A small fan motor has to be carried in a round pocket in a warm heat sink, and its two wires kept out of the blades. Design the carrier. Sizes in mm, from the pocket's centre and floor:

- Pocket: 39 in diameter, flat floor, M1.6 threads at radius 16, at 45°, 180° and 315°.
- Motor: its tube's foot is 3.95 in diameter, with a flat 1.575 from the centre, facing 0°. The foot reaches down to the floor. The driver board, 14 in diameter, has its underside at 1.4.
- Wires: two, 0.8 thick, leaving from under the driver board towards 0°. Outside the pocket they turn towards 270°.
- Moving parts: a hub 17 in diameter with its underside at 2.4; blades no lower than 3.2 beyond radius 12.

The motor takes 1 W at 5,000 rpm, so its torque is below 2 mN·m. The surrounding air reaches 45 °C, and the sink is hotter. We build 20,000 a year.

The load is tiny but the height is not free: everything under the hub must stay below 2.4 mm. I mould a flat frame 1.2 mm thick in PBT-GF30 V0, which stays stiff on a warm sink and doesn't burn readily.

Three arms, 4.6 mm wide, run from the centre to the screws, and a 25 mm ring joins them. The space between centre and ring is open, so the wires can drop below the driver board. The seat in the middle rises to 1.4 mm to carry that board. Its 4 mm bore has a flat, which turns the motor so that its wires face 0°, and leaves 0.025 mm all round for glue.

Outside the ring, a hook reaches over the wires. Its top is at 2.7 mm, 0.5 mm under the blades. A 0.2 mm lip at its mouth keeps the wires in. The 2 x 4 mm window below lets the mould form the hook's underside without a slide, so a plain two-part tool is enough.

CAD program (FreeCAD, mm):

```python
"""Fan base."""

import math

import FreeCAD as App
import Part
from FreeCAD import Vector

RING_D, RING_W, FAN_BASE_T, ARM_W, ARM_L, ARM_ANGLES, FAN_SCREW_R = 25, 2, 1.2, 4.6, 18.4, (45, 180, 315), 16
GUIDE_L, GUIDE_W, GUIDE_WINDOW = 16, 7, (2, 4)
HOOK_W = 1.5
HOOK_T = 0.7
HOOK_LIP = 0.2
WIRE_D = 0.8
SEAT_D = 7
SEAT_H = 1.4
TUBE_D = 4
TUBE_FLAT = 0.4
M16_CLEAR = 1.8
FAN_SCREWS_AT = [
    (FAN_SCREW_R * math.cos(math.radians(a)), FAN_SCREW_R * math.sin(math.radians(a))) for a in ARM_ANGLES
]
HOOK_X = (RING_D + GUIDE_WINDOW[0]) / 2


def tube_section():
    """The bore for the foot of the motor's tube; its flat points the wires at the hook"""
    r = TUBE_D / 2
    flat_x = r - TUBE_FLAT
    flat_y = math.sqrt(r**2 - flat_x**2)
    start, end = Vector(flat_x, -flat_y, 0), Vector(flat_x, flat_y, 0)
    arc = Part.Arc(start, Vector(-r, 0, 0), end).toShape()
    flat = Part.LineSegment(end, start).toShape()
    return Part.Face(Part.Wire([arc, flat]))


def rounded_bar(x, length, width):
    """A flat bar along X from x, centred on Y, with rounded corners"""
    bar = Part.makeBox(length, width, FAN_BASE_T, Vector(x, -width / 2, 0))
    upright = [e for e in bar.Edges if abs(e.tangentAt(e.FirstParameter).z) > 0.9]
    return bar.makeFillet(0.5, upright)


base = Part.makeCylinder(RING_D / 2, FAN_BASE_T).cut(Part.makeCylinder(RING_D / 2 - RING_W, FAN_BASE_T))
seat_rim = Part.makeCylinder(SEAT_D / 2 + RING_W, FAN_BASE_T)

arm = rounded_bar(0, ARM_L, ARM_W)
arms = [arm.rotated(Vector(0, 0, 0), Vector(0, 0, 1), a) for a in ARM_ANGLES]

# The guide starts in the middle of the ring's width
guide_x = (RING_D - RING_W) / 2
guide = rounded_bar(guide_x, GUIDE_L - guide_x, GUIDE_W)
window = Part.makeBox(
    GUIDE_WINDOW[0],
    GUIDE_WINDOW[1],
    FAN_BASE_T,
    Vector(HOOK_X - GUIDE_WINDOW[0] / 2, -GUIDE_WINDOW[1] / 2, 0),
)
base = base.multiFuse([seat_rim, *arms, guide]).removeSplitter().cut(window)

# A hook over the window keeps the wires down under the blades: they pull against its post, and a lip shuts its mouth
edge, under = GUIDE_WINDOW[1] / 2, FAN_BASE_T + WIRE_D
hook_points = [
    Vector(HOOK_X - HOOK_W / 2, y, z)
    for y, z in [
        (-edge - HOOK_T, FAN_BASE_T),
        (-edge, FAN_BASE_T),
        (-edge, under),
        (edge - WIRE_D - HOOK_T, under),
        (edge - WIRE_D - HOOK_T, under - HOOK_LIP),
        (edge - WIRE_D, under - HOOK_LIP),
        (edge - WIRE_D, under + HOOK_T),
        (-edge - HOOK_T, under + HOOK_T),
    ]
]
hook = Part.Face(Part.makePolygon(hook_points + hook_points[:1])).extrude(Vector(HOOK_W, 0, 0))
base = base.fuse(hook)

base = base.fuse(Part.makeCylinder(SEAT_D / 2, SEAT_H)).removeSplitter()
base = base.cut(tube_section().extrude(Vector(0, 0, SEAT_H)))
for x, y in FAN_SCREWS_AT:
    base = base.cut(Part.makeCylinder(M16_CLEAR / 2, FAN_BASE_T, Vector(x, y, 0)))

result = base.removeSplitter()
Part.show(result)
```
